- Turns on a gimbal's pan motor and carries a folding arm; 60,000 a year.
- Datum: pan axis, z = 0 at the drum's seam, +x to the fold.
- Rotor: 29 mm, top z = 5.4, bonded in. Hub: 19 mm, flat 8.5 mm toward +y, top z = 7.8; M1.6×3 screws, radius 7.2 mm, at 30°, 150°, 270°. Shaft and 8 mm nut reach z = 10.6.
- Fixed drum: 35 mm; stop tooth at radius 14.9–16.7 mm, top z = −0.7. Travel 340°; at mid-travel the fixed tooth, 1.9 mm wide, stands at 60°.
- Fold: pivot along y at x = 37, z = 14.5. Knuckle 10.3 mm wide, radius 7.5; stop flat 6.3 mm from pivot, leaning 29° outward. Folds 107°; inner face 3.8 mm from pivot.
- Hinge: 5 mm shaft, 9 mm flange with 7 mm flats (−y); sliding cam, 12.4 mm squared to 9.6, under 10 mm disc springs (+y), presses the arm onto its stop with up to 0.62 N m.
- Folded, a 2.6 mm fin at −x, 17.8 mm from the axis, must lock pan; the fixed drum has two rails for it, 3 mm apart and 1.7 mm high.
- Four 0.6 mm wires cross to the arm.
- Glued on: a 1.2 mm lid, flush in the top, and a cap over each ear.
- Fold load 0.46 N m.

Drum, fork and stops in one piece call for injection moulding, and the fork's load for glass-filled nylon. A side core forms each ear's face and recess.

The fork is 23 mm wide with a 10.55 mm gap, so the knuckle has about 0.1 mm a side. Between the ears a slanted wall meets the arm's stop flat. The fold load and the cam together press on it with up to 1.08 N m, which at a lever of about 6.7 mm is 160 N, so it stays about 2.7 mm thick and the pockets end behind it. Even if the ears alone held it, each half beside the wires' notch would bend at about 40 MPa; moist glass-filled nylon bears about 100 MPa. The top falls by 12° toward the fold, as the folded arm does.

One ear has a flatted recess that keeps the shaft from turning; the other has a squared pocket in which the cam slides, with a 10.8 mm relief for the springs.

A tooth under the rim meets the fixed one. Two rails, 3 mm apart and 1.7 mm high, take the fin. The open top gives room for wires, which leave through a leaning notch.

The part in CadQuery (millimetres):

```python
"""Pan housing."""

import math
import cadquery as cq

DRAFT = 0.7  # on moulded walls
SHUT_OFF = 3  # on the sides of notches, beside which the mould's halves shut on each other
CORNER_R = 0.8
SEAT_R = 0.5
CLEAR = 1.9
PAN_RANGE = 340
FOLD_RANGE = 107
DRUM_D = 35
SEAM_GAP = 0.4
ROTOR_D = 29
ROTOR_Z = -0.4
ROTOR_H = 5.8
WEB_Z = 6.3
WEB_TOP = 7.8
HAT_TOP = 9.1
HUB_D = 19
HUB_FLAT = 8.5
HUB_SCREW_R = 7.2
HUB_SCREWS = [(HUB_SCREW_R * math.cos(math.radians(a)), HUB_SCREW_R * math.sin(math.radians(a))) for a in (30, 150, 270)]
TOOTH_AT = 60
TOOTH_ARC = 6.5
TOOTH_R = 15.85
TOOTH_TIP = -2
PAN_H, LID_T, FORK_W, FORK_GAP = 16.5, 1.2, 23, 10.55
HINGE_X = 37
HINGE_Z = 14.5
LEAN = 29
EAR_D = 17
EAR_L = 22
KNUCKLE_R = 7.5
HEEL = 6.3
STOP_BACKING = 2  # of the wall that stops the arm's heel, solid up to the housing's top
EAR_BORE = 5.15
DETENT_D = 12.4
DETENT_FLATS = 9.6
HINGE_SEAT = 7.2
HINGE_FLANGE = 9
HINGE_FLATS = 7
DISC_RELIEF_D = 10.8
DISC_RELIEF_FLOOR = 6.6
ARM_FACE = -1.2
ARM_AXIS = -5
RAIL_GAP, RAIL_W, RAIL_H = 3, 2, 1.7


def level(z):
    return cq.Workplane("XY", origin=(0, 0, z))


def hinge(y):
    """A workplane across the fold axis, facing -y."""
    return cq.Workplane("XZ", origin=(HINGE_X, y, HINGE_Z))


def front(points, half):
    """An outline in x and z, extruded to both sides."""
    return cq.Workplane("XZ").polyline(points).close().extrude(half, both=True)


def side(points, x0, x1):
    """An outline in y and z, extruded from x0 to x1."""
    return cq.Workplane("YZ", origin=(x0, 0, 0)).polyline(points).close().extrude(x1 - x0)


def turned(profile, arc=360):
    """A profile of (radius, z) revolved about z."""
    return cq.Workplane("XZ").polyline(profile).close().revolve(arc, (0, 0, 0), (0, 1, 0))


def notch(x0, x1, floor, mouth):
    """A notch's section, from x0 to x1 at its floor; its sides lean."""
    lean = abs(mouth - floor) * math.tan(math.radians(SHUT_OFF))
    return [(x0, floor), (x1, floor), (x1 + lean, mouth), (x0 - lean, mouth)]


def hub_plan(grow=0.0):
    """Round, with a flat that clocks the link."""
    flat = HUB_FLAT + grow
    return (
        cq.Sketch()
        .circle(HUB_D / 2 + grow)
        .push([(0, (flat + HUB_D) / 2)])
        .rect(2 * HUB_D, HUB_D - flat, mode="s")
        .reset()
    )


def rotor_room():
    r, low = ROTOR_D / 2 + 0.03, ROTOR_Z + ROTOR_H
    room = turned([(0, -2.2), (15.03, -2.2), (15, ROTOR_Z), (r + 0.35, ROTOR_Z), (r + 0.08, ROTOR_Z + 0.3), (r, low), (r - 1.2, low), (r - 1.4, WEB_Z), (0, WEB_Z)])
    return room.edges("%CIRCLE").filter(lambda e: abs(e.radius() - r) < 0.01).fillet(SEAT_R)


def pan_plan(inset, end, z):
    """The drum's circle, run into the fork's sides by fillets."""
    r, half, blend = DRUM_D / 2 - inset, FORK_W / 2 - inset, 8 + inset
    cy = half + blend
    cx = math.sqrt((r + blend) ** 2 - cy**2)
    tx, ty = cx * r / (r + blend), cy * r / (r + blend)
    return (
        level(z)
        .moveTo(end, -half)
        .lineTo(end, half)
        .lineTo(cx, half)
        .tangentArcPoint((tx, ty), relative=False)
        .threePointArc((-r, 0), (tx, -ty))
        .tangentArcPoint((cx, -half), relative=False)
        .close()
    )


# the pivot lies in the ear's upper end
EAR_X = HINGE_X - (EAR_L - EAR_D) / 2 * math.sin(math.radians(LEAN))
EAR_Z = HINGE_Z - (EAR_L - EAR_D) / 2 * math.cos(math.radians(LEAN))


def ear_outline(y, inset=0.0):
    return cq.Workplane("XZ", origin=(EAR_X, y, EAR_Z)).slot2D(EAR_L - 2 * inset, EAR_D - 2 * inset, 90 - LEAN)


PAN_END = HINGE_X - KNUCKLE_R - 0.9  # the wall between the ears
ROOM_END = PAN_END - STOP_BACKING  # the lid and the pockets are set in from here
FOLDED = math.radians(90 + LEAN - FOLD_RANGE)  # the folded arm's slope
PAN_KNEE = HINGE_X - (PAN_H + 0.03 - HINGE_Z + (ARM_FACE - ARM_AXIS) / math.cos(FOLDED)) / math.tan(FOLDED)


def pan_top(x):
    """The housing's top falls toward the hinge, and the folded arm lies on it."""
    return PAN_H - max(x - PAN_KNEE, 0) * math.tan(FOLDED)


def over_pan_top(depth):
    return front([(x, pan_top(x) - depth) for x in (-25, PAN_KNEE, HINGE_X)] + [(HINGE_X, 20), (-25, 20)], 20)


def fork_gap():
    """Between the ears: the slanted face stops the arm's heel."""
    lean = math.radians(LEAN)
    stop = lambda z: (HINGE_X - HEEL / math.cos(lean) + (z - HINGE_Z) * math.tan(lean), z)
    half, foot = FORK_GAP / 2, stop(HINGE_Z - 4.4)
    gap = front([(PAN_END - 4, 25), (PAN_END - 4, pan_top(PAN_END - 4) + 0.002), (PAN_END, pan_top(PAN_END) + 0.002), stop(pan_top(PAN_END) - 0.1), foot, (foot[0] - 0.3, -1), (50, -1), (50, 25)], 7)
    return gap.intersect(side([(half + 0.15, -1), (half, HINGE_Z), (half + 0.11, 25), (-half - 0.11, 25), (-half, HINGE_Z), (-half - 0.15, -1)], 15, 55))


def pan_lid(inset):
    return pan_plan(inset, ROOM_END - inset, 5).extrude(PAN_H - 4).intersect(over_pan_top(LID_T))


housing = (
    pan_plan(0, HINGE_X - 4, PAN_H)
    .extrude(SEAM_GAP / 2 - PAN_H, taper=DRAFT)
    .cut(over_pan_top(0))
    .cut(front([(DRUM_D / 2 + 1, -1), (DRUM_D / 2 + 1, SEAM_GAP / 2), (HINGE_X, 2.2), (HINGE_X, -1)], 15))
    .union(ear_outline(0).extrude(FORK_W / 2 + 0.02, both=True))
)

# Two rails on a pan drum, toward -x.
rail_y = (RAIL_GAP + RAIL_W) / 2
rails = (
    level(PAN_H)
    .pushPoints([((1 - RAIL_H - DRUM_D) / 2, s * rail_y) for s in (-1, 1)])
    .rect(RAIL_H + 1, RAIL_W)
    .extrude(SEAM_GAP / 2 - PAN_H, taper=DRAFT)
)
lug = level(1.5).center(20.5, -8.75).rect(4, 3.5).extrude(-5.5, taper=DRAFT)  # lug under the fork
housing = housing.union(rails).union(lug).cut(fork_gap()).cut(pan_lid(1.2))

pan_room = pan_plan(1.9, ROOM_END - 1.9, PAN_H).extrude(WEB_TOP - PAN_H, taper=DRAFT).faces("<Z").edges().fillet(1)
housing = housing.cut(pan_room)

# Hollows the drum for the rotor and seats it on the hub. Its tooth leaves the travel free.
arc = PAN_RANGE + TOOTH_ARC + 2
travel = turned([(13, ROTOR_Z), (13, -2.2), (16.5, -2.2), (16.5, ROTOR_Z)], arc).rotate((0, 0, 0), (0, 0, 1), TOOTH_AT - arc / 2)
flat = HUB_FLAT + 0.48
lead_in = turned([(0, WEB_Z), (HUB_D / 2 + 0.48, WEB_Z), (HUB_D / 2 + 0.08, WEB_Z + 0.4), (0, WEB_Z + 0.4)]).intersect(
    side([(-HUB_D, WEB_Z), (flat, WEB_Z), (flat - 0.4, WEB_Z + 0.4), (-HUB_D, WEB_Z + 0.4)], -HUB_D, HUB_D)
)
housing = (
    housing.union(turned([(14, 1), (14, TOOTH_TIP), (TOOTH_R, TOOTH_TIP), (TOOTH_R, 1)]))
    .cut(travel)
    .union(turned([(0, WEB_Z), (HUB_D / 2 + 1.5, WEB_Z), (HUB_D / 2 + 1.4, HAT_TOP), (0, HAT_TOP)]))
    .cut(rotor_room())
    .cut(level(WEB_Z).placeSketch(hub_plan(0.08)).extrude(WEB_TOP - WEB_Z))
    .cut(lead_in)
    .cut(level(WEB_TOP).circle(9.8 / 2).extrude(HAT_TOP - WEB_TOP))  # clears the nut
    .cut(level(WEB_TOP).pushPoints(HUB_SCREWS).circle(CLEAR / 2).extrude(HAT_TOP - WEB_TOP))
)

# takes the wires' slack
slack_end = ROOM_END - 2.1
slack_plan = cq.Sketch().rect(slack_end - 17, 18).vertices().fillet(1.5).reset()
slack_room = (
    cq.Workplane("XY", origin=((17 + slack_end) / 2, 0, WEB_TOP + 1))
    .placeSketch(slack_plan)
    .extrude(2.9 - WEB_TOP - 1, taper=DRAFT)
    .faces("<Z")
    .edges()
    .fillet(1)
)
cable_notch = side(notch(-1.25, 1.25, HINGE_Z - 5.6, PAN_H), ROOM_END - 3, PAN_END + 0.5)
housing = housing.cut(slack_room).cut(cable_notch)

ear_room = (
    ear_outline(-FORK_W / 2 - 0.1, 1.6)
    .extrude(HINGE_SEAT + 1.2 - FORK_W / 2 - 0.1, taper=DRAFT)
    .faces(">Y")
    .edges()
    .fillet(CORNER_R)
)
housing = housing.cut(ear_room).cut(ear_room.mirror("XZ"))

flange = cq.Sketch().circle((HINGE_FLANGE + 0.2) / 2).rect(2 * (HINGE_FLANGE + 0.2), HINGE_FLATS + 0.15, mode="i")
cam_pocket = cq.Sketch().circle((DETENT_D + 0.3) / 2).rect(DETENT_FLATS + 0.2, DETENT_FLATS + 0.2, mode="i")
housing = (
    housing.cut(hinge(-HINGE_SEAT).placeSketch(flange).extrude(2))
    .cut(hinge(0).circle(EAR_BORE / 2).extrude(HINGE_SEAT))
    .cut(hinge(0).placeSketch(cam_pocket).extrude(-HINGE_SEAT - 0.3))
    .cut(hinge(HINGE_SEAT + 0.3).circle((DETENT_D + 0.6) / 2).extrude(-1.9))
    .cut(hinge(DISC_RELIEF_FLOOR).circle(DISC_RELIEF_D / 2).extrude(DISC_RELIEF_FLOOR - HINGE_SEAT - 1))
)

result = housing
```
